- The outer pole and yoke of a 24 V magnet that releases a spring-applied brake. Its front face is z = 0, and z runs to the rear.
- An armature plate lies 0.15 mm in front. Six springs, 5.2 mm across, must push it away. They are 12.15 mm long as fitted, at 43 N each.
- Coil: 53.6 mm outside, 42.4 mm inside, 14.4 mm long. Its two leads leave to the rear at (-25, 0) in a 3.6 mm sleeve.
- An inner pole with an iron section of 600 mm² is pressed in behind the coil, on 42.04 mm. Its rim at the rear is 44.5 mm across and 1.5 mm thick.
- M4 screws at 31 mm radius, at 0, 120 and 240°, from both ends.
- Housing bore 80.5 mm. Five motor leads pass on the -x side, the thickest 2.4 mm.
- Room in length: 22 mm.
- 3,000 are needed a year.

The body must carry flux and hold the springs, so it is a thick cup of mild steel, turned from a tube slug. It is 72 mm across and 20 mm long, with a 54 mm pocket 15 mm deep for the coil. The steel behind the pocket is 5 mm thick, but the inner pole's rim is sunk into it. The press fit keeps π x 42 x 3.2 = 420 mm², the tightest place in the flux's path, though the rim's shoulder helps.

The outer ring is 9 mm wide. It takes the springs in pockets 12 mm deep, so with the 0.15 mm air gap they stand at their fitted length. They lie in pairs, 20° to each side of the screws and at the same radius. This leaves 1.25 mm of steel toward the coil.

The M4 threads run right through, so one hole serves the screws from both ends.

A flat at x = -30 opens a channel for the motor's leads and still leaves 3 mm beside the coil. Zinc plating protects the steel, with the working faces masked.

CAD program (build123d, mm):

```python
"""Brake body."""

import math
from build123d import *

LEAD_IN = 0.5
BRAKE_D = 72
BRAKE_L = 20
BRAKE_FLAT = 30
BRAKE_POCKET_D = 54
BRAKE_POCKET_DEPTH = 15
CORE_D = 42
CORE_RIM_D = 44.5
CORE_RIM_T = 1.5
BRAKE_BOLT_R, BRAKE_THREAD, BRAKE_BOLT_ANGLES = 31, 4, (0, 120, 240)
SPRING_ANGLES = [a + side * 20 for a in BRAKE_BOLT_ANGLES for side in (-1, 1)]
SPRING_POCKET_D = 5.5
SPRING_POCKET_DEPTH = 12
BRAKE_LEAD_AT, BRAKE_LEAD_HOLE = (-25, 0), 3.6
BOTTOM = (Align.CENTER, Align.CENTER, Align.MIN)


def polar(radius, angle):
    return radius * math.cos(math.radians(angle)), radius * math.sin(math.radians(angle))


def half_section(points):
    with BuildSketch(Plane.XZ) as sketch:
        with BuildLine():
            Polyline([(d / 2, z) for d, z in dict.fromkeys(points)], close=True)
        make_face()
    return sketch.sketch


BRAKE_BOLTS = [polar(BRAKE_BOLT_R, a) for a in BRAKE_BOLT_ANGLES]
SPRING_POCKETS = [polar(BRAKE_BOLT_R, a) for a in SPRING_ANGLES]
BRAKE_ROOM = [(BRAKE_POCKET_D + 2 * LEAD_IN, 0), (BRAKE_POCKET_D, LEAD_IN), (BRAKE_POCKET_D, BRAKE_POCKET_DEPTH), (CORE_D, BRAKE_POCKET_DEPTH), (CORE_D, BRAKE_L - CORE_RIM_T - 0.3),
              (CORE_D + 0.6, BRAKE_L - CORE_RIM_T), (CORE_RIM_D + 0.4, BRAKE_L - CORE_RIM_T), (CORE_RIM_D + 0.4, BRAKE_L)]
BRAKE_OUTSIDE = [(BRAKE_D - 2 * LEAD_IN, 0), (BRAKE_D, LEAD_IN), (BRAKE_D, BRAKE_L - LEAD_IN), (BRAKE_D - 2 * LEAD_IN, BRAKE_L)]

with BuildPart() as body:
    revolve(half_section(BRAKE_OUTSIDE + BRAKE_ROOM[::-1]), Axis.Z)
    split(bisect_by=Plane.YZ.offset(-BRAKE_FLAT))  # the leads' channel
    with Locations(SPRING_POCKETS):
        Cylinder(SPRING_POCKET_D / 2, SPRING_POCKET_DEPTH, align=BOTTOM, mode=Mode.SUBTRACT)
    with Locations(BRAKE_BOLTS):
        Hole(BRAKE_THREAD / 2)
    with Locations(BRAKE_LEAD_AT):
        Hole(BRAKE_LEAD_HOLE / 2)

result = body.part
```
